This part closes the front of a small pump's crankcase and carries the front end of its shaft. Datum: the crankcase's front face, on the shaft's axis; z runs forward.

- The crankcase bore is 42 mm and locates the part.
- Three M4 threads in the crankcase lie on a 54 circle, at 30, 150 and 270 degrees.
- The ball bearing is 22 x 7, sealed, and lies from z -5 to 2. The shaft ends with it. The screws must not load it endwise.
- Radial load on the bearing: 240 N.
- Two stacked steel manifolds stand on the front, held by M3 screws at (0, ±15.5) that reach 6 mm in.
- Grease inside at 0.1 bar; solvent drips outside.
- Quantity: 600 a year.

Bearing seat and locating spigot must run true to each other, so I turn both in one setting, in 6061, and anodise the part against drips, with both masked: a 10 micron coat would close the seat by another 0.01.

The spigot is 41.96 across, 0.04 under the bore, and 5 long. The seat is bored 0.015 under the bearing's 22, so the outer ring can't creep. To take it, cover and crankcase are both warmed by 60 degrees, while shaft and bearings stay cold, and the cover is screwed down before it cools. That opens the seat by 0.03; a cover warmed alone would use up the spigot's play at 40 degrees and jam in the bore. The seat is 7.3 deep for a 7 mm bearing: the 0.3 of float keeps the cover's screws from squeezing the balls. Beyond it an 18 mm relief, 1 deep, keeps the shaft's end and the inner ring clear, and 2.7 of metal closes the front.

A flange 64 x 6 takes three M4 screws. The M3 holes for the manifolds pass between seat and spigot, with 3 mm of wall to the bearing. Cut right through, 11 deep, they would open into the grease, and solvent could creep in along their threads. So they are blind: drilled 8.5 deep and tapped 7 for the 6 mm of screw, which leaves over 1.5 of metal beyond the drill's point.

The model, in build123d:

```python
"""Bearing cover. Its seat is deeper than the bearing, so that the screws put no end load on the balls.
Here z = 0 is the crankcase's rear face; the datum, its front face, is at z = 46."""

from math import cos, radians, sin
from build123d import *

Z = Vector(0, 0, 1)


def polar(r, angle):
    return (r * cos(radians(angle)), r * sin(radians(angle)))


CLEAR = {3: 3.4, 4: 4.5, 5: 5.5}
PLAY = 0.04  # off the shaft in a running or slip fit
SEAT_TIGHT = 0.015
CYLINDERS = (90, 210, 330)
CASE_L = 46
CHAMBER_D = 42
FRONT_BEARING = (8, 22, 7)
FRONT_BEARING_Z = 41
END_FLOAT = 0.3
COVER_D, COVER_T, COVER_SCREWS = 64, 6, [polar(27, a + 60) for a in CYLINDERS]
MANIFOLD_SCREWS = [(0, -15.5), (0, 15.5)]


def holes(d, depth, mouths, way):
    """Holes that start at the mouths and run along way."""
    with Locations(*[Plane(Vector(mouth), z_dir=way) for mouth in mouths]):
        Cylinder(d / 2, depth, align=(Align.CENTER, Align.CENTER, Align.MIN), mode=Mode.SUBTRACT)


def on(z, spots):
    return [(x, y, z) for x, y in spots]


def turned(*profile, mode=Mode.ADD):
    """A body of revolution about z, from (diameter, z) corners."""
    with BuildSketch(Plane.XZ) as half:
        Polygon(*[(d / 2, z) for d, z in profile], align=None)
    revolve(half.sketch, Axis.Z, mode=mode)


spigot, top, seat, width = CHAMBER_D - PLAY, CASE_L + COVER_T, FRONT_BEARING[1] - SEAT_TIGHT, FRONT_BEARING[2] + END_FLOAT
start, relief = FRONT_BEARING_Z, FRONT_BEARING[1] - 4
with BuildPart() as cover:
    turned((0, start + width + 1), (relief, start + width + 1), (relief, start + width), (seat, start + width), (seat, start + 0.4), (seat + 0.8, start), (spigot - 1, start), (spigot, start + 0.5),
           (spigot, CASE_L), (COVER_D, CASE_L), (COVER_D, top - 0.5), (COVER_D - 1, top), (0, top))
    holes(CLEAR[4], COVER_T, on(top, COVER_SCREWS), -Z)
    for d, depth in ((3, 7), (2.5, 8.5)):  # M3 thread and its tap drill, blind to keep solvent out of the grease
        holes(d, depth, on(top, MANIFOLD_SCREWS), -Z)

result = cover.part
```
